A small servo has to slide a robot's leg 15 mm each way, and this gear sits on its horn and drives the leg's ABS rack. The horn is a 20.5 mm disc with a boss of 8 mm diameter and 2 mm height, four M2 threads on a 16 mm circle, and four 1.5 mm pins between them that stand 5 mm proud; the rack has straight 20° teeth of module 1.75, lies 0.2 to 7.4 mm from the horn's face, and has its reference line 12.78 mm from the axis. The gear goes in last, along its axis, through a window whose nearest edge is 14 mm from the axis; torque is 0.3 N m steadily and 1.5 N m stalled, the servo may reach 70 °C, and twenty are made yearly.

Fourteen teeth give a pitch radius of 12.25 mm. The remaining 0.53 mm to the rack's line is a profile shift of 0.3 module, which also prevents undercut. Stub teeth keep the tip at 13.8 mm, just inside the window's 14 mm. The tooth ring is turned so that no screw lies under the middle of a gap, where the rim is thinnest.

Screw friction carries the steady torque, and the pins carry a stall at 1.5/(4 x 0.008) = 47 N each. Their holes are drilled 1.6 mm, so the gear slips over them, and are 5.4 mm deep. The width is 7.4 mm, level with the rack's outer face. Teeth are chamfered on the horn side, which enters the mesh first, and have 0.3 mm of backlash for printed flanks. PETG won't do: it gives way at about 70 °C under only 0.45 MPa, and a stall's 1.5/0.01225 = 122 N at the tip of a tooth, 2.3 mm above a root 3 mm thick, bends it with 6 x 122 x 2.3/(7.2 x 3²) = 26 MPa. I choose polycarbonate, which stays stiff to about 100 °C and doesn't run ABS on ABS. It is printed solid on its horn face in 0.1 mm layers.

The model, in FreeCAD:

```python
"""Pinion. The horn lies against z = 0; a screw stands on +X."""

import math
import FreeCAD as App
import Part
from FreeCAD import Vector

PLAY = 0.3  # on a pilot's diameter
LEAD_IN, WIDE_LEAD_IN = 0.4, 0.8
M2_CLEAR = 2.4
M2_CBORE_D = 4.2
DOWEL_PLAY = 0.4
HORN_BOSS_D = 8
HORN_PCD = 16
HORN_PIN_L = 3
MODULE, PINION_TEETH, PRESSURE_ANGLE, BACKLASH = 1.75, 14, 20, 0.3  # the backlash comes off the pinion
PROFILE_SHIFT = 0.3 * MODULE  # against undercut
PITCH_R = MODULE * PINION_TEETH / 2
TIP_R = PITCH_R + 0.6 * MODULE + PROFILE_SHIFT  # stub teeth, which pass the window
ROOT_R = PITCH_R - 1.3 * MODULE + PROFILE_SHIFT
TOOTH_PITCH = math.pi * MODULE
FIRST_TOOTH = 90 / PINION_TEETH  # degrees from a screw: none of the four lies under the middle of a gap
PINION_W, PINION_CBORE_L = 7.4, 0.5
PINION_DOWEL_L, PINION_DOWEL_HOLE = 8, 1.6  # the pinion slips over its dowels
PINION_DOWEL_DEPTH = PINION_DOWEL_L - HORN_PIN_L + DOWEL_PLAY

alpha = math.radians(PRESSURE_ANGLE)
base, tip = PITCH_R * math.cos(alpha), TIP_R

def polar(r, degrees, z=0):
    angle = math.radians(degrees)
    return Vector(r * math.cos(angle), r * math.sin(angle), z)

def flank(r, way, tooth):
    roll = math.acos(base / r)
    half = (TOOTH_PITCH / 4 - BACKLASH / 2 + PROFILE_SHIFT * math.tan(alpha)) / PITCH_R + math.tan(alpha) - alpha - math.tan(roll) + roll
    return polar(r, FIRST_TOOTH + 360 * tooth / PINION_TEETH + way * math.degrees(half))

def spline(points):
    curve = Part.BSplineCurve()
    curve.interpolate(points)
    return curve.toShape()

radii = [base + (tip - base) * (i / 4) ** 1.5 for i in range(5)]
edges = []
for n in range(PINION_TEETH):
    middle = FIRST_TOOTH + 360 * n / PINION_TEETH
    gap = FIRST_TOOTH + 360 * (n + 0.5) / PINION_TEETH
    edges += [
        spline([flank(r, -1, n) for r in radii]),
        Part.Arc(flank(tip, -1, n), polar(tip, middle), flank(tip, 1, n)).toShape(),
        spline([flank(r, 1, n) for r in reversed(radii)]),
        Part.Arc(flank(base, 1, n), polar(ROOT_R, gap), flank(base, -1, n + 1)).toShape(),
    ]
pinion = Part.Face(Part.Wire(edges)).extrude(Vector(0, 0, PINION_W))

# the teeth are chamfered where they slide into mesh
pinion = pinion.common(Part.makeCone(tip - WIDE_LEAD_IN, tip - WIDE_LEAD_IN + 2 * PINION_W, 2 * PINION_W))

bore_r = (HORN_BOSS_D + PLAY) / 2
holes = [
    Part.makeCylinder(bore_r, PINION_W + 1),
    Part.makeCone(bore_r + LEAD_IN, bore_r, LEAD_IN),
]
dowel_r = PINION_DOWEL_HOLE / 2
for n in range(4):
    screw = polar(HORN_PCD / 2, 90 * n)
    holes.append(Part.makeCylinder(M2_CLEAR / 2, PINION_W + 2, screw - Vector(0, 0, 1)))
    holes.append(Part.makeCylinder(M2_CBORE_D / 2, PINION_CBORE_L + 1, screw + Vector(0, 0, PINION_W - PINION_CBORE_L)))
    dowel = polar(HORN_PCD / 2, 45 + 90 * n)
    holes.append(Part.makeCylinder(dowel_r, PINION_DOWEL_DEPTH, dowel))
    holes.append(Part.makeCone(dowel_r + LEAD_IN, dowel_r, LEAD_IN, dowel))
pinion = pinion.cut(holes)

result = pinion.removeSplitter()
Part.show(result)
```
